- Backbone of a lock's crossbar. x runs along it from midway between the legs; z is up.
- Legs: 9.53 mm round, along y, at x ±30. They pull 3 kN along +y through the bolt.
- Bolt: 2.66 mm strip, from above, slides 3 mm to −x. Back above z 3.1, and above z 5.1 left of x −18.2; hook x −36 to −32.8, down to z −6; foot x −12 to −8.8, down to −2.1, stops there; nose x 24 to 27.2, z ±6.8.
- Its spring: 5 mm across, x −21.5 to −12.
- Clutches: 15 mm bores, x −10 to 18, pressed to −x.
- Four detents below, from x −4.85, pitch 7: plungers 3.2 x 2.7 mm, spring seats z 2.
- Button stalks reach the nose at z ±5.75. Pressed, the button's inner face comes to x 38.95.
- Right housing: 15 mm bore, 3 mm pin at x 22.5, 45° below −y. Left: 19 mm bore from x −11, tapering 1° a side to a floor at x −40.6, with a 2.5 mm chamfer round it; M3 screw below, x −16.5.
- 200,000 yearly.

The part needs many pockets and a bearing surface at a high volume, so it is die cast in zinc. The pockets open up or down, along the mould's pull. The leg holes, the pin hole and the thread are machined in a jig.

- The journal is 14.8 mm, which leaves 0.2 mm in the 15 mm bores.
- An 18.8 mm head starts at x −10. Its shoulder stops the clutches, and its taper follows the left housing's bore.
- The bolt's slot is 3 mm wide at the legs, where it guides the bolt and takes the pull. Under the clutches it is 3.4 mm, so the bolt does not rub there.
- The nose needs a slot right through. A tie beyond the right leg, 3 mm thick behind the hole, joins the two prongs.
- Detent pockets end at z 2, leaving 1 mm below the bolt's channel.
- The pin hole is blind, 2.6 mm deep, in the prong that the bolt does not press on.

CAD program (CadQuery, mm):

```python
"""Spindle. The beam that carries the pull. Its head backs the bolt's hook and the first clutch."""

import cadquery as cq
from math import radians, tan

LEG_X = 30  # half the leg centres
ROD_D = 9.525  # 3/8 inch bar
DIALS = 4
PITCH = 7
PACK_START = -11
DIAL_GAP = 0.1
BORE = 15
SOCKET_D = 10
HEAD_BORE, HEAD_ROOM, HEAD_CHAMFER = 19, 29.5, 2.5  # in the left housing, for the spindle's head
PIN_X, PIN_ANGLE, PIN_FLOOR = 22.5, 135, 4.8  # the angle is from straight up, towards -y; the floor is measured from the axis
PIN_D = 3
SCREW_D = 3
SCREW_X = -16.5
SCREW_BOSS_TOP = 11.6
STROKE, CATCH = 3, 2  # the catch is how far the bolt stands in each notch
BOLT_SOLE = 3.1
FINGER_W = 3.2
HOOK_TIP = -6
SPRING_X = -21.5
SPRING_L = 9.5
POCKET_FLOOR = -2.4
SPRING_D = 5
SPINDLE_END, ARCH_FLOOR, RELIEF = 38, 4.4, 0.8
SLOT_W, CLEAR_W = 3, 3.4  # the bolt's slot where it guides and where it clears, measured at the axis
FORK_X, FORK_R, TIE_X = 20.3, 1, 33  # a tie joins the fork's prongs beyond the leg
STACK_INSET = 1  # the dials cover the joints between the clutches
LAND_W = 3.3
RECESS_D = 18.2
CLICK = 0.4
PLUNGER_W, PLUNGER_T, PLUNGER_L = 3.2, 2.7, 5.3
DETENT_L = 6.2
PLAY = 0.3
FIT = 0.2
DRAFT, GUIDE_DRAFT, EDGE = 1, 0.5, 0.3
SLOPE = tan(radians(DRAFT))
LEFT_MOUTH = PACK_START - DIAL_GAP / 2
DIAL_X = [PACK_START + (i + 0.5) * PITCH for i in range(DIALS)]
CLUTCH_X = [x - PITCH / 2 + STACK_INSET for x in DIAL_X]
DETENT_X = [x + (LAND_W + PITCH) / 2 for x in CLUTCH_X]
DETENT_Z = PLUNGER_L - RECESS_D / 2 - CLICK  # where spring and plunger meet
HOOK_X = -LEG_X - ROD_D / 2 + CATCH  # the bolt's latching edge
FOOT_X = SPRING_X + SPRING_L
HEAD_R = HEAD_BORE / 2 - (HEAD_ROOM - HEAD_CHAMFER) * SLOPE
HEAD_END = [(HEAD_CHAMFER - HEAD_ROOM, HEAD_R), (-HEAD_ROOM, HEAD_R - HEAD_CHAMFER), (-HEAD_ROOM - FIT, 0)]


def bolt_channel():
    """A row of pockets in the spindle's top. Only those at the legs guide the bolt and take its load."""
    stop = FOOT_X + FINGER_W
    pockets = [
        (HOOK_X - FINGER_W - STROKE - FIT, HOOK_X + 2 * PLAY, HOOK_TIP - PLAY, SLOT_W, GUIDE_DRAFT, EDGE),  # well for the hook
        (HOOK_X, FOOT_X, ARCH_FLOOR, SLOT_W, GUIDE_DRAFT, EDGE),  # over the left leg
        (SPRING_X, FOOT_X + PLAY, POCKET_FLOOR, SPRING_D + 2 * PLAY, DRAFT, EDGE),  # for the return spring
        (FOOT_X - STROKE, stop, POCKET_FLOOR, CLEAR_W, DRAFT, EDGE),  # for the foot, which stops against its end
        (FOOT_X - STROKE, stop + RELIEF, BOLT_SOLE - RELIEF, CLEAR_W, DRAFT, EDGE),  # clears the foot's root
        (FOOT_X - STROKE, FORK_X + 2 * FORK_R, BOLT_SOLE - FIT / 2, CLEAR_W, DRAFT, EDGE),  # under the clutches
        (FORK_X, TIE_X, -HEAD_R, SLOT_W, GUIDE_DRAFT, FORK_R),  # fork for the nose
    ]
    channel = cq.Workplane("XY")
    for left, right, floor, width, angle, fillet_r in pockets:
        depth, slope = BORE - floor, tan(radians(angle))
        pocket = (
            cq.Workplane("XY", origin=((left + right) / 2, 0, BORE))
            .rect(right - left + 2 * depth * slope, width + 2 * BORE * slope)
            .extrude(-depth, taper=angle)
            .edges("not >Z")
            .fillet(fillet_r)
        )
        channel = channel.union(pocket)
    return channel


machined = True

radius, shoulder = (BORE - FIT) / 2, CLUTCH_X[0]
head = [(LEFT_MOUTH + x + FIT, max(r - FIT / 2, 0)) for x, r in HEAD_END]

spindle = (
    cq.Workplane("XZ")  # both ends are crowned for draft
    .moveTo(SPINDLE_END, 0)
    .lineTo(SPINDLE_END - EDGE, radius - EDGE)
    .lineTo(SPINDLE_END - 2 * EDGE, radius)
    .lineTo(shoulder + EDGE, radius)
    .tangentArcPoint((shoulder, radius + EDGE), relative=False)
    .lineTo(shoulder, (HEAD_BORE - FIT) / 2 + STACK_INSET * SLOPE)
    .lineTo(*head[0])
    .lineTo(*head[1])
    .lineTo(*head[2])
    .close()
    .revolve(360, (0, 0, 0), (1, 0, 0))
    .cut(bolt_channel())
)

# slots for the button's stalks
stalk_slot = (
    cq.Workplane("XY", origin=(LEG_X + SOCKET_D / 2, 0, -radius))
    .rect(SOCKET_D, CLEAR_W)
    .extrude(radius - BOLT_SOLE, taper=DRAFT)
)
spindle = spindle.cut(stalk_slot).cut(stalk_slot.mirror("XY"))

# pockets for the detents
detent_profile = (
    cq.Sketch()
    .push([(x, 0) for x in DETENT_X])
    .rect(PLUNGER_T + 2 * FIT, PLUNGER_W + PLAY)
    .reset()
    .vertices()
    .fillet(EDGE)
)
detents = (
    cq.Workplane("XY", origin=(0, 0, -radius))
    .placeSketch(detent_profile)
    .extrude(radius + DETENT_Z + DETENT_L, taper=DRAFT)
)
spindle = spindle.cut(detents)

if machined:
    sockets = (
        cq.Workplane("XZ")
        .pushPoints([(-LEG_X, 0), (LEG_X, 0)])
        .circle(SOCKET_D / 2)
        .extrude(HEAD_BORE, both=True)
    )
    # blind, in the prong that the bolt doesn't press on
    pin_hole = (
        cq.Workplane(cq.Plane(cq.Location((PIN_X, 0, 0), (1, 0, 0), PIN_ANGLE)))
        .workplane(offset=PIN_FLOOR)
        .circle(PIN_D / 2)
        .extrude(radius)
    )
    screw_hole = (
        cq.Workplane("XY", origin=(SCREW_X, 0, -SCREW_BOSS_TOP))
        .circle(SCREW_D / 2)
        .extrude(SCREW_BOSS_TOP)
    )
    spindle = spindle.cut(sockets).cut(pin_hole).cut(screw_hole)

result = spindle
```
